One phase of a 1,000 kVA transformer has to cross the transformer room to a bar on the partition. Measure from the centre of the upper joint, on the face of the transformer's lead.

- Upper joint: an upright aluminium palm, 80 mm high, that faces the partition.
- Lower joint: a copper bar, 80 mm high, that faces the transformer. Its face is 531 mm away and its centre 805 mm lower, in the same upright plane.
- Both joints take four M12 bolts on a 40 mm square.
- A bare star bar crosses the path 70 mm out. It reaches from 40 mm above the joint's centre to 40 mm below.
- Another bar runs along the partition. Its upper edge is 80 mm below the lower joint's centre.
- 1,391 A without a break, in air up to +50 °C.
- The transformer stands on rubber and can move a little.
- Plating baths take 1.5 m.
- 120 a year.

The route is down, across and down again, in one upright plane. A flat copper bar does this with two bends over its thin side, so no joint is needed between the ends.

The section of 80 × 10 matches both joints and carries 1,391 / 800 = 1.7 A/mm². Copper is bent from stock, drilled in a jig and tinned. Stretched out it measures about 1.39 m, so it fits the bath. The tin also suits the aluminium palm.

The level run has its middle 90 below the upper joint. Its top is then 45 under the star bar. The lower end stops 40 past its joint's centre, which leaves 40 to the bar below. Between its ends the bar is insulated, as it passes other live bars.

Bent this way, it can flex over its 10 mm thickness when the transformer moves on its rubber. Each end has four 13.5 holes, 20 and 60 from the end.

The part in CadQuery (millimetres):

```python
"""Drop bar L1.

x runs from the transformer's middle toward the partition, y from the middle of the bar's width, z up from the floor.
The centre of the upper joint, on the face of the transformer's lead, lies at (317, 0, 1295).
"""

import cadquery as cq


def row(count, pitch, middle=0):
    return [middle + (i - (count - 1) / 2) * pitch for i in range(count)]


CLEAR = {6: 6.6, 8: 9, 10: 11, 12: 13.5, 16: 17.5}
TIMBER_H = 100
BASE_H = 140
FLOOR = TIMBER_H + BASE_H
LV_WALL_X = 2930
TX_X = 2012
CORE_STEPS = [(200, 186), (180, 234), (150, 274), (110, 300), (60, 314)]  # strip width and stack over it
TIE_T = 10
CLAMP_W = 80
CLAMP_X = CORE_STEPS[-1][1] / 2 + TIE_T
CLAMP_TIP = CLAMP_X + CLAMP_W
LEAD_Z = 1295
BAR_W, BAR_T, LAP = 80, 10, 40  # bar end 80: four holes of 13.5 on a square of LAP
STANDOFF_L = 60
PHASE_X = CLAMP_TIP + STANDOFF_L + BAR_T / 2
RUN_Z = 1205  # over the floor, the bars cross to the partition
WALL_BAR_X = LV_WALL_X - STANDOFF_L - BAR_T / 2
BUSHING_Z = 790
WALL_BAR_ZS = row(4, 120, BUSHING_Z)

i = 1

# From the transformer's terminal across the bay and down the partition.
start, end = PHASE_X + BAR_T, WALL_BAR_X - BAR_T - TX_X
wall_z = WALL_BAR_ZS[i] - FLOOR
top, bottom = LEAD_Z + BAR_W / 2, wall_z - BAR_W / 2
t = BAR_T / 2

outer = [(start - t, RUN_Z - t), (end + t, RUN_Z + t)]
inner = [(start + t, RUN_Z + t), (end - t, RUN_Z - t)]


def bends(corners):
    """Selects the two bend edges at corners (x, z)."""
    a, b = [cq.selectors.NearestToPointSelector((x, 0, z)) for x, z in corners]
    return a + b


result = (
    cq.Workplane("XZ")
    .polyline([
        (start - t, top),
        outer[0],
        inner[1],
        (end - t, bottom),
        (end + t, bottom),
        outer[1],
        inner[0],
        (start + t, top),
    ])
    .close()
    .extrude(BAR_W / 2, both=True)
)
result = result.edges("|Y").edges(bends(outer)).fillet(2 * BAR_T)
result = result.edges("|Y").edges(bends(inner)).fillet(BAR_T)

# The four bolt holes of the joint at each end
for x, z in [(start, LEAD_Z), (end, wall_z)]:
    result = result.cut(
        cq.Workplane("YZ", origin=(x - t, 0, z))
        .rarray(LAP, LAP, 2, 2)
        .circle(CLEAR[12] / 2)
        .extrude(BAR_T)
    )
```
